The rear cover of a rack switch needs a rim to screw to, inside the folded top cover, and the top cover's rear edges need stiffening.

Datum: middle of the width, underside of the chassis, inner face of the rear cover.

- Inside, the top cover is 433.6 mm wide; its roof's underside is at z = 214.8. The base's upper face is at z = 1.2.
- The base's sides, 1.2 mm thick, stand against the inside of the top cover up to z = 14 and end 3.8 mm in front of the datum. Their screw collars reach in to x = ±214.5.
- M3 screws through the rear cover:
  - z = 207: x = -198.5, -137, -72.5, -6, 61, 129.5, 198
  - x = ±210: z = 15.5, 70.5, 125.5, 180.5
  - z = 8: x = -201.5, -164.5, -94, -23.5, 47, 117.5, 188
- M3 screws up through the base, 8.8 mm in front of the datum: x = -130, 0, 140.
- Vents and fittings need x = ±202, z = 16 to 201 kept open.
- The joint must conduct, for shielding.
- The top cover is steel, coated after joining.
- 2,000 a year.

A single ring gives the rear cover one flat face all round, which four separate angles would only do after careful setting. I punch it from 1.21 mm DC01 steel with a 406 × 186 mm opening. That leaves a rim about 13.8 mm wide, enough for the screws and clear of the vents.

All four edges fold forward into flanges 14.3 mm deep. Those at the top and sides lie against the top cover and are spot-welded to it, so they stiffen its rear edges and leave no screw heads outside. The bottom flange lies on the base and has three drawn M3 collars for the screws from below.

The rim has 21 more collars. The screw at x = -201.5, z = 8 gets a hole for a clinch nut instead.

Plain steel suits the welding. The frame is zinc plated and powder coated together with the top cover, with the seam to the rear cover masked so that bare zinc makes the contact.

The part in CadQuery (millimetres):

```python
"""Rear frame. Spot-welded into the cover, to take the rear cover's screws.

y = 0 is the rear cover's outer face, 1.21 mm behind the brief's datum; +y points to the rear.
"""

import cadquery as cq

WIDTH = 436
HEIGHT = 216
T, BEND_R = 1.21, 1.2                        # 18 gauge steel throughout
BEND = T + BEND_R
SIDE, ROOF = WIDTH / 2 - T, HEIGHT - T       # inside of the cover
M3 = 3
COLLAR_H = 1.1
CLINCH = {3: (4.2, 6.3, 1.5), 4: (5.4, 7.9, 2), 5: (6.4, 8.7, 2)}   # hole, body, height

REAR_SCREWS = ([(x, 207) for x in (-198.5, -137, -72.5, -6, 61, 129.5, 198)]
               + [(s * 210, 15.5 + 55 * i) for s in (-1, 1) for i in range(4)]
               + [(188 - 70.5 * i, 8) for i in range(6)] + [(-201.5, 8)])
REAR_FOOT_SCREWS = [(x, -10) for x in (-130, 0, 140)]


def block(x, y, z):
    """A box between two values on each axis."""
    spans = (x, y, z)
    return (cq.Workplane("XY")
            .box(*(abs(b - a) for a, b in spans))
            .translate(tuple((a + b) / 2 for a, b in spans)))


def collar(body, plane, screws):
    """Drawn and tapped M3 collars, in the sheet that lies under the heads."""
    collars = (cq.Workplane(plane).workplane(offset=2 * T)
               .pushPoints(screws).circle((M3 + T) / 2).extrude(COLLAR_H))
    holes = (cq.Workplane(plane).workplane(offset=T)
             .pushPoints(screws).circle(M3 / 2).extrude(T + COLLAR_H))
    return body.union(collars).cut(holes)


face, reach = -T, -15.5

# back sheet with the side flanges
height = (16, ROOF - BEND)
sides = (
    block((-SIDE, SIDE), (reach, face), height)
    .edges("|Z and >Y").fillet(BEND)
    .cut(block((-SIDE + T, SIDE - T), (reach, face - T), height)
         .edges("|Z and >Y").fillet(BEND_R))
)

# back sheet with the foot and top flanges
width = (-SIDE + BEND, SIDE - BEND)
foot_and_top = (
    block(width, (reach, face), (T, ROOF))
    .edges("|X and >Y").fillet(BEND)
    .cut(block(width, (reach, face - T), (2 * T, ROOF - T))
         .edges("|X and >Y").fillet(BEND_R))
)

frame = sides.union(foot_and_top).cut(block((-203, 203), (-2 * T, 0), (15, 201)))
frame = collar(frame, "XZ", REAR_SCREWS[:-1])
frame = collar(frame, "XY", REAR_FOOT_SCREWS)

result = frame.cut(
    cq.Workplane("XZ").pushPoints(REAR_SCREWS[-1:]).circle(CLINCH[3][0] / 2).extrude(2 * T)
)
```
